On each side of a folding arm, a cord is led over the end of a short raked tube, and this part joins that tube to a small post. Both are 10 mm square with 1 mm walls. From the foot of the post's centre line, the raked tube's root is 11.5 mm forward and 4 mm up, and its axis rises forward at 49° to the square across the post. The root is a point on that axis; the tube's lower end is 6 mm further back. The tube lies about 3 mm outside the post. A cross bolt runs through the post 22 mm up. The cord loads the tube near its far end, 60 mm from the root, with up to 30 N. The two sides are mirror images. Two are required yearly.

Post and tube lie in parallel planes one sheet apart, so a flat plate between them does the whole job. It is laser-cut from 3 mm 5052 sheet. With no bends, the same blank serves both sides.

Two M3 screws go into each tube, so that neither can swivel. On the post they sit 15 and 29 mm up, which straddles the cross bolt with 7 mm each way. On the raked tube they are 4 and 18 mm from its root. The load makes up to 30 × 58 = 1,740 N·mm at the post's pair. Over 14 mm that is 124 N a screw. Each also takes half of the 30 N, which makes at most 139 N, or 15 MPa on the edge of a hole.

The outline follows the two tubes and fills the corner between them, with 2 mm radii for hands.

CAD program (build123d, mm):

```python
"""Stub gusset. Joins the raked stub, whose root is its origin, to the latch post."""

import math
from build123d import *

T = 15  # frame tube
H = T / 2
SHEET = 3.04
CLEAR = {2: 2.2, 3: 3.2, 3.5: 3.8, 4: 4.2, 5: 5.2, 6: 6.2}  # clearance holes
MAST_LEAN = 6
SCISSOR_SHUT = 9
LATCH_POST = 22.5
STUB_BOLTS = (15, 29)
FAIRLEAD_AT = (4, 34)
FAIRLEAD_ANGLE = 46
FAIRLEAD_BOLTS = (4, 18)


def polar(radius, angle):
    return Vector(radius * math.cos(math.radians(angle)), radius * math.sin(math.radians(angle)))


HOLDER_ANGLE = MAST_LEAN - SCISSOR_SHUT


def cut_flat(outline, thickness, *holes):
    """A flat piece on z = 0. holes: pairs of places and a diameter."""
    with BuildPart() as part:
        with BuildSketch():
            add(outline)
            for spots, d in holes:
                with Locations(*spots):
                    Circle(d / 2, mode=Mode.SUBTRACT)
        extrude(amount=thickness)
    return part.part


def polygon(*corners, radius=0):
    with BuildSketch() as sketch:
        Polygon(*corners, align=None)
        if radius:
            fillet(sketch.vertices(), radius)
    return sketch.sketch


along, forward = FAIRLEAD_AT
post, angle = LATCH_POST - forward, FAIRLEAD_ANGLE - HOLDER_ANGLE
bolts, top = [polar(at, angle) for at in FAIRLEAD_BOLTS], STUB_BOLTS[1] - along + 7
outline = polygon((post - 5, -along), (2.5, -along), bolts[1] + polar(H, angle - 45), bolts[1] + polar(H, angle + 45), (post + 5, top), (post - 5, top), radius=2)

result = cut_flat(outline, SHEET, ([*bolts, *((post, at - along) for at in STUB_BOLTS)], CLEAR[3]))
```
